One plate joins everything in a track's tensioning fork. Its datum is the centre line of the sliding tube, 50 wide and 90 high, which is welded to its back. The tube slides in a beam 80 wide and 120 high, whose end stops the plate when the fork is drawn right back.

On its front, two cheeks are welded on, each 12 thick and 100 high, centred 66 either side. They carry the idler, which pulls towards the plate with up to 27 kN, shared equally. A coil spring, 125 outside, pushes the back with the same force, centred 115 outboard and 25 up. A spring guide with a neck of 34 passes through there, and the plate must slide on it.

Track horns pass about 99 above the datum, within 41 of the middle; a slack track lets them sag towards the plate. The track's edge is 200 outboard. Mud, shocks. 600 a year.

Between the spring and the tube this plate is a short, heavily bent beam. At the tube's side the moment is 27 x 90 less 13.5 x 41, or 1.88 kN m. Over a height of 124 and a thickness of 20 that gives 227 MPa. Plate of 15 would reach about 400, over the yield of S355, so it is 20.

The middle is 164 wide and 124 high, which leaves 10 outside each cheek and 12 above and below for the welds. The outboard wing surrounds the spring with 2 to spare and rises to about 90 above centre. Under the horns I keep the top edge at 62, so that a slack track doesn't touch it.

The outline is plasma cut, with corners of 30 on the wing. The spring guide's hole is cut small and milled to 35, because the plate slides there.

The model, in CadQuery:

```python
"""Fork yoke. y points up; the spring bears on its outboard wing, and the track's horns pass over its middle."""

import cadquery as cq

AXIS_Z = 270
BEAM_W = 80
YOKE_T, YOKE_IN, YOKE_LOW, YOKE_EDGE, YOKE_R, YOKE_HOLE, PLATE_R = 20, 82, 62, 2, 30, 35, 6
ROD_X = 115
ROD_Z = 295
SPRING_D = 125
ROD_UP = ROD_Z - AXIS_Z

reach = SPRING_D / 2 + YOKE_EDGE
yoke = (
    cq.Workplane("XY")
    .polyline([(-YOKE_IN, -YOKE_LOW), (YOKE_IN, -YOKE_LOW), (ROD_X + reach, ROD_UP - reach),
               (ROD_X + reach, ROD_UP + reach), (YOKE_IN, ROD_UP + reach), (BEAM_W / 2, YOKE_LOW),
               (-YOKE_IN, YOKE_LOW)])
    .close()
    .extrude(YOKE_T / 2, both=True)
    .edges("|Z and (not <X)").fillet(YOKE_R)
    .edges("|Z and <X").fillet(PLATE_R)
    .faces(">Z").workplane(origin=(ROD_X, ROD_UP, 0))
    .hole(YOKE_HOLE)
)

result = yoke
```
